Each side of a pipe crawler has a greased gear chamber, in which idler gears pass torque from one axle to the other, and this pin carries one idler. It stands in an 8 mm reamed hole in an aluminium boss 12 mm deep; from the boss's face, the gear's 698 ball bearing (8 × 19 × 6, inner ring 11.5 across) must sit from 1.5 to 7.5 mm, and the chamber's cover lies at 17 mm. The two meshes load the gear sideways with up to 890 N in all, and 1,200 pins are needed a year.

I turn the pin complete from 303 bar, which cuts freely and needs no coating in grease.

The root is 8.03 mm across and goes 10 mm into the reamed hole, a press fit with 0.03 mm of interference. A collar, 11 mm across and 1.5 thick, stops on the boss and sets the bearing's height. It stays inside the 11.5 mm inner ring, so it can't rub on the outer one.

The bearing seat is 0.01 under 8 mm, so the bearing slides on by hand. A groove 6 mm in diameter behind it takes a standard E-clip.

The load acts 4.5 mm above the boss: 890 × 4.5 / 50 mm³ = 80 MPa in bending, which 303 bears.

The tip runs on to 16.8 mm, 0.2 short of the cover. If the press fit ever loosens, the cover keeps the pin in its hole.

CAD program (OpenSCAD, mm):

```openscad
// Idler pin. Its collar bears on the chamber's floor at z = 0

$fn = 96;

LEAD_IN = 0.3;
PRESS = 0.03;  // interference of press fits
SLIP = 0.02;  // twice the play of the bearing on its seat
IDLER_BEARING = [8, 19, 6, 11.5];  // 698
IDLER_PIN_Y = [29, 55.8];  // the side cover keeps the pins from walking out
IDLER_COLLAR_D = 11;
IDLER_COLLAR_T = 1.5;
CLIP_GROOVE_D = 6;  // DIN 6799 6
CLIP_T = 0.7;
CHAMBER_Y = 39;

d = IDLER_BEARING[0];
root = IDLER_PIN_Y[0] - CHAMBER_Y;
tip = IDLER_PIN_Y[1] - CHAMBER_Y;
clip = IDLER_COLLAR_T + IDLER_BEARING[2];

root_chamfer = 0.5;
press_r = (d + PRESS) / 2;
seat_r = (d - SLIP / 2) / 2;
groove_top = clip + CLIP_T + 0.05;

// The half section of the turned piece, as [radius, z]
module section() {
    polygon([
        [0, root],
        [press_r - root_chamfer, root],
        [press_r, root + root_chamfer],
        [press_r, 0],
        [IDLER_COLLAR_D / 2, 0],
        [IDLER_COLLAR_D / 2, IDLER_COLLAR_T],
        [seat_r, IDLER_COLLAR_T],
        [seat_r, clip],
        [CLIP_GROOVE_D / 2, clip],
        [CLIP_GROOVE_D / 2, groove_top],
        [seat_r, groove_top],
        [seat_r, tip - LEAD_IN],
        [seat_r - LEAD_IN, tip],
        [0, tip]
    ]);
}

rotate_extrude() section();
```
